The cap closes the lower end of a small gripper's air cylinder and must come out for service. Depths are from the gripper's mounting face.
- Seat: a 21 mm bore, ending in a 45° shoulder that starts at 5.0 mm.
- Held from outside by a DIN 472 ring, 21×1, lying between 1.5 and 2.5 mm.
- Sealed in the bore by a 19×1 O-ring that does not slide.
- The piston comes to rest on the inner face, at 5.1 mm, with a hub 10 mm across and up to 166 N. A bolt head, 5.5 mm across, stands 1.4 mm proud of that hub.
- Air at 0.6 MPa pushes the cap outward with 208 N.
- 2,000 a year; dry air, 5.1 mm of depth in all.

A disc with two pulling threads does the job: turned from 6061-T6 bar, parted off, faced, drilled, tapped and hard anodised, since the piston lands on it at every closing stroke. It is 20.9 mm across for a free fit, and 2.6 mm thick, which fills the depth from ring to piston.

The O-ring groove is 1.3 mm wide and 19.4 mm at the bottom. That leaves 0.8 mm for a 1 mm cord, a squeeze of 20 per cent. Both rims are broken by 0.2 mm, which lets the cap sit into the shoulder.

A recess 6.5 mm wide and 1.6 mm deep clears the bolt head by 0.2 mm, so the hub and not the bolt takes the landing. The floor left under it is 1.0 mm thick.

A plain disc would be stuck: its outer face lies 2.5 mm down the bore with 0.05 mm of gap round it, so nothing can take hold of it. Air from behind is no sure help, as the O-ring loses its seal in the retaining ring's groove while the cap is still in the bore. So the outer face has two blind M2 threads, 14 mm apart. The floor at the centre is too thin for a thread, and a single one off centre would tilt the cap and jam it. They lie outside the hub's landing and 1.7 mm inside the O-ring groove. Each is drilled flat to 2.1 mm, which leaves 0.5 mm toward the air, and has three full turns. They are plugged while the cap is anodised, as the coat would tighten them.

For service the air is shut off and both ports of the cylinder are opened, so that neither air nor piston presses on the cap, then the ring comes out. Two M2×16 screws go in by three turns, stand 12 mm out of the bore and are pulled evenly. The O-ring is 66 mm round and holds with about 0.5 N/mm, or 33 N. Three turns give about π × 2 × 1.2 / 2 = 3.8 mm² in shear, so even one thread with the whole pull sees only 9 N/mm². The square edge of the ring's groove can nick the O-ring on its way out, so a new one is fitted each time.

The part in build123d (millimetres):

```python
"""Cap. z = 0 is its outer face, 2.5 mm in from the gripper's mounting face; +Z points into the cylinder."""

from build123d import *

EDGE = 0.2
MOUTH_D = 21
CAP_D = MOUTH_D - 0.1
CAP_T = 2.6
CAP_GROOVE_D = 19.4
CAP_GROOVE_W = 1.3
CAP_RECESS_D, CAP_RECESS_DEPTH = 6.5, 1.6  # clears the head of the piston bolt
PULL_THREAD, PULL_PITCH, PULL_SPACING = 2, 0.4, 14  # M2, to pull the cap out for service; plugged while anodised
PULL_TAPPED, PULL_DRILLED = 1.3, 2.1  # blind, with a flat bottom
ON_FLOOR = (Align.CENTER, Align.CENTER, Align.MIN)

with BuildPart() as cap:
    # Disc with an O-ring groove and a recess
    Cylinder(CAP_D / 2, CAP_T, align=ON_FLOOR)
    chamfer(cap.edges().filter_by(GeomType.CIRCLE), EDGE)
    with BuildSketch(Plane.XY.offset(CAP_T / 2)):
        Circle(CAP_D)
        Circle(CAP_GROOVE_D / 2, mode=Mode.SUBTRACT)
    extrude(amount=CAP_GROOVE_W / 2, both=True, mode=Mode.SUBTRACT)
    with Locations((0, 0, CAP_T)):
        Hole(CAP_RECESS_D / 2, CAP_RECESS_DEPTH)
    # Pulling threads in the outer face
    with GridLocations(PULL_SPACING, 0, 2, 1):
        Cylinder((PULL_THREAD - PULL_PITCH) / 2, PULL_DRILLED, align=ON_FLOOR, mode=Mode.SUBTRACT)
        Cylinder(PULL_THREAD / 2, PULL_TAPPED, align=ON_FLOOR, mode=Mode.SUBTRACT)
        Cone(PULL_THREAD / 2 + EDGE / 2, PULL_THREAD / 2, EDGE / 2, align=ON_FLOOR, mode=Mode.SUBTRACT)

result = cap.part
```
